A recovery winch pulls on a hoop at the rear of a tracked machine. A cheek on each side ties the hoop's cross tube to the hull. Positions are from the tube's centre, forward and down.

- The tube is 60 mm square and lies against the hull's tail, running past both sides.
- The hull's flat side has two M16 weld nuts, at (215, 65) and (65, 43).
- A cowl covers the hull's side down to the level of the tube's centre.
- The rubber track runs 25 mm from the hull's side. It fills a ring of 165 to 227 mm radius about (325, 120).
- Inside the ring, the track's drive motor comes within 17 mm of the hull's side. Its end there is a block 124 mm long and 100 mm high about the same centre.
- The rope pulls 36 kN to the rear, 110 mm above the tube's centre.
- Mud packs in between track and hull.
- 120 a year.

The pull tries to turn the tube with 36 x 0.11 = 4.0 kNm, half of it on each cheek. A flat plate along the hull's side takes this in its own plane, so the cheek is laser-cut from 12.7 mm S355.

It saddles the tube in front, below and up the rear face, and is welded there. A 60 mm tube may measure 60.6 mm, and its corners may be sharper than 10 mm, so it might not go into a saddle 60 mm wide with 10 mm corners. The saddle is therefore 61 mm wide, and its corners are cut to 8 mm. The play lies behind the tube, where the weld bridges it. Just ahead of the tube it is about 111 mm deep, and its middle lies 168 mm below the rope. There 18 kN of pull brings a moment of 3.0 kNm, together about 130 MPa. The two bolts stand 152 mm apart and carry the moment as a couple of 19 kN, besides the pull itself.

The plate leaves 12 mm to the track. The M16 heads would use that up, but one bolt lies inside the track's ring, its head 30 mm clear of the motor, and the other outside it. The top edge stays 2 mm below the cowl.

The model, in build123d:

```python
"""Tail cheek, drawn in the machine's own measures: u runs to the rear and v up, and the tube's centre lies at (1960, 505)."""

import math
from functools import cache
from build123d import *

T13 = 12.7
T19 = 19.05
SIDES = (1, -1)  # left, right
CLEAR = {3: 3.4, 4: 4.5, 5: 5.5, 6: 6.6, 8: 9, 10: 11, 12: 13.5, 16: 17.5, 20: 22}
HULL_X = 400
BELLY = [(290, 175), (1520, 175), (1930, 435)]
TAIL_Y = BELLY[-1][0]
TAIL_BOLTS = [(s * x, 505) for s in SIDES for x in (70, 210, 350)]
CHEEK_BOLTS = [(1745, 440), (1895, 462)]  # they take the winch's moment into the hull's sides
DOOR_TOP = 1210
COWL_TOP = DOOR_TOP + T19
REAR_TUBE = 60
SADDLE_PLAY = 1  # the tube may measure 60.6


def outline(*corners):
    """A face in XY through corners (u, v); a third number rounds that corner."""
    points = [Vector(c[0], c[1]) for c in corners]
    if sum(a.cross(b).Z for a, b in zip(points, points[1:] + points[:1])) < 0:
        return outline(*corners[::-1])
    turns = []
    for k, p in enumerate(points):
        r = corners[k][2] if len(corners[k]) > 2 else 0
        back, on = (points[k - 1] - p).normalized(), (points[(k + 1) % len(points)] - p).normalized()
        half = math.acos(max(-1, min(1, back.dot(on)))) / 2
        run = r / math.tan(half) if r else 0
        turns.append((p + back * run, p + (back + on).normalized() * (r / math.sin(half) - r) if r else None, p + on * run))
    edges = []
    for (start, mid, end), following in zip(turns, turns[1:] + turns[:1]):
        if mid is not None:
            edges.append(Edge.make_three_point_arc(start, mid, end))
        if (following[0] - end).length > 1e-6:
            edges.append(Edge.make_line(end, following[0]))
    return Face(Wire(edges))


def holes(d, spots, on=Plane.XY, depth=None):
    """Holes at (u, v) of a plane: through everything, or so deep to both sides of it."""
    with Locations(*[on.location * Pos(u, v) for u, v in spots]):
        if depth:
            Cylinder(d / 2, 2 * depth, mode=Mode.SUBTRACT)
        else:
            Hole(d / 2)


COWL_SECTION = [(-HULL_X, 505), (-HULL_X, COWL_TOP), (HULL_X, COWL_TOP), (HULL_X, 505)]


@cache
def make_tail_cheek():
    rear, low, top = TAIL_Y + REAR_TUBE + SADDLE_PLAY, TAIL_BOLTS[0][1] - REAR_TUBE / 2, COWL_SECTION[0][1] - 2
    saddle = [(TAIL_Y, top), (TAIL_Y, low, 8), (rear, low, 8), (rear, low + REAR_TUBE - 8)]
    with BuildPart() as cheek:  # welded round the cross tube, it reaches forward along the hull's side
        extrude(outline((1712, 410, 25), (1712, 470, 25), (1790, top, 30), *saddle, (rear + 25, low + REAR_TUBE - 8, 8), (rear + 25, 440, 40), (1920, 385, 60), (1790, 385, 60)), T13)
        holes(CLEAR[16], CHEEK_BOLTS)
    return cheek.part


result = make_tail_cheek()
```
